A robotic thumb swings 80° beside the palm, driven by a worm. This is the wheel; 1,000 a year.
- Worm: hardened steel, single right-hand thread, module 0.6, 20° flanks, pitch diameter 7 mm, outside 8.2 mm. Its axis crosses at right angles, 12.5 mm from the swing axis.
- Ratio: 29 to 1.
- The wheel sits on a 4 mm shaft. The thumb's bracket lies on its top face, 2.5 mm above the worm's axis, and takes the torque through two 2.02 mm dowel pins, pressed into 2 mm holes in both parts, at (±4, 3) from the shaft.
- Seen from the wheel, with angles from the +x of those pins, the worm stands at −9° at one end of the swing and at −89° at the other.
- A bush flange lies 2.55 mm below the worm's axis.
- Torque: 1.0 N m for a moment. Greased for life.
- Rubber skin lies close by on the side away from the worm, so keep what sweeps there small.

Against a hardened steel worm I choose phosphor bronze, which runs well with it in grease. The height between bracket and bush leaves 5 mm of thickness.

Only part of the wheel ever meets the worm. At 12.4° a tooth, 80° takes between six and seven teeth, and the neighbours that share the load bring it to nine. The gaps run from −102° to +10°. The rest of the rim is cut back to a hub of 6.8 mm radius, against 9.6 mm at the tooth tips, so less metal sweeps past the rubber.

1.0 N m on the 8.7 mm pitch radius is 115 N. That is a lot for a straight tooth of this size, which would touch a round worm only near its middle. The gaps are therefore throated to wrap round the worm, and hobbed, since a form cutter on a dividing head can't roll out such flanks. The hob has the worm's own thread, made 0.04 mm thicker for backlash and 8.5 mm outside for clearance at the root, and is fed straight in to the 12.5 mm centre distance. The centre distance is 0.3 mm more than standard, which a profile shift of half a module takes up.

The model, in build123d:

```python
"""Worm wheel. A sector whose throated teeth wrap the worm and meet it along a line"""

import math
from build123d import *

SLIP = 0.04
PIN_D = 2
PIN_TIGHT = PIN_D
SWING_Y = -35
SPREAD = 9
MODULE = 0.6
WHEEL_TEETH = 29
WHEEL_SHIFT = 0.5
WHEEL_T = 5
WORM_D = 7
WORM_Y = SWING_Y + (MODULE * WHEEL_TEETH + WORM_D) / 2 + WHEEL_SHIFT * MODULE
WHEEL_R, WHEEL_HUB_R = MODULE * (WHEEL_TEETH / 2 + 1 + WHEEL_SHIFT), 6.8
WHEEL_GAPS = [(k + 0.5) * 360 / WHEEL_TEETH - SPREAD for k in range(-8, 2)]  # only the nine teeth that the swing uses are cut
WORM_GROOVE = 0.4
BACKLASH = 0.04
SHAFT_D = 4
WHEEL_PINS = [(-4, 3), (4, 3)]


def polar(r, angle, about=(0, 0)):
    return about[0] + r * math.cos(math.radians(angle)), about[1] + r * math.sin(math.radians(angle))


def belt(*discs):
    """The outline drawn tight round discs (centre, radius), taken anticlockwise; a negative radius is a hollow."""
    runs = []
    for (a, ra), (b, rb) in zip(discs, discs[1:] + discs[:1]):
        side = math.degrees(math.atan2(b[1] - a[1], b[0] - a[0]) - math.acos((ra - rb) / math.dist(a, b)))
        runs.append((side, polar(ra, side, a), polar(rb, side, b)))
    edges = []
    for (centre, r), (before, _, start), (after, end, onward) in zip(discs, runs[-1:] + runs, runs):
        turn = (after - before) % 360 - 360 * (r < 0)
        edges += [Edge.make_three_point_arc(start, polar(r, before + turn / 2, centre), end)] if r else []
        edges.append(Edge.make_line(end, onward))
    return Face(Wire(edges))


def wheel_flank(z, side, count=7):
    """One flank of the tooth gap on +x, from root to tip, as the worm's thread rolls it out at this height."""
    pitch, centres, slope = MODULE * WHEEL_TEETH / 2, WORM_Y - SWING_Y, math.tan(math.radians(20))
    root, tip = WORM_D / 2 - 1.25 * MODULE, WORM_D / 2 + 1.25 * MODULE
    deepest, points = math.sqrt(tip ** 2 - z ** 2), []
    for k in range(count):
        depth = deepest + (root - deepest) * k / (count - 1)
        r, x = math.hypot(depth, z), centres - depth
        thread = MODULE / 2 * math.atan2(z, depth) + side * ((math.pi * MODULE - WORM_GROOVE + BACKLASH) / 2 - (r - root) * slope)
        y = (pitch - x) / (MODULE / 2 * z / r ** 2 + side * slope * depth / r)  # where the thread's normal meets the pitch point
        points.append(Vector(x, y, z).rotate(Axis.Z, math.degrees((thread - y) / pitch)))
    return points


def wheel_blank():
    with BuildPart() as blank:
        with BuildSketch():
            Circle(WHEEL_R)
            Polygon((0, 0), *[polar(2 * WHEEL_R, a) for a in WHEEL_GAPS], align=None, mode=Mode.INTERSECT)
            add(belt(((0, 0), WHEEL_HUB_R), *[(polar(WHEEL_R - 2.5 * MODULE, a), 0) for a in (WHEEL_GAPS[0], WHEEL_GAPS[-1])]))
        extrude(amount=WHEEL_T / 2, both=True)
        Hole((SHAFT_D + SLIP) / 2)
        with Locations(*WHEEL_PINS):
            Hole(PIN_TIGHT / 2)
    return blank.part


sections = []
for k in range(-4, 5):
    right, left = (wheel_flank(k * (WHEEL_T + 0.2) / 8, side) for side in (-1, 1))
    sections.append(Wire([Edge.make_spline(right, parameters=list(range(len(right)))), Edge.make_line(right[-1], left[-1]),
                          Edge.make_spline(left[::-1], parameters=list(range(len(left)))), Edge.make_line(left[0], right[0])]))
with BuildPart() as wheel:
    add(wheel_blank())
    with Locations(*[Rot(0, 0, a) for a in WHEEL_GAPS]):
        add(Solid.make_loft(sections), mode=Mode.SUBTRACT)

result = wheel.part
```
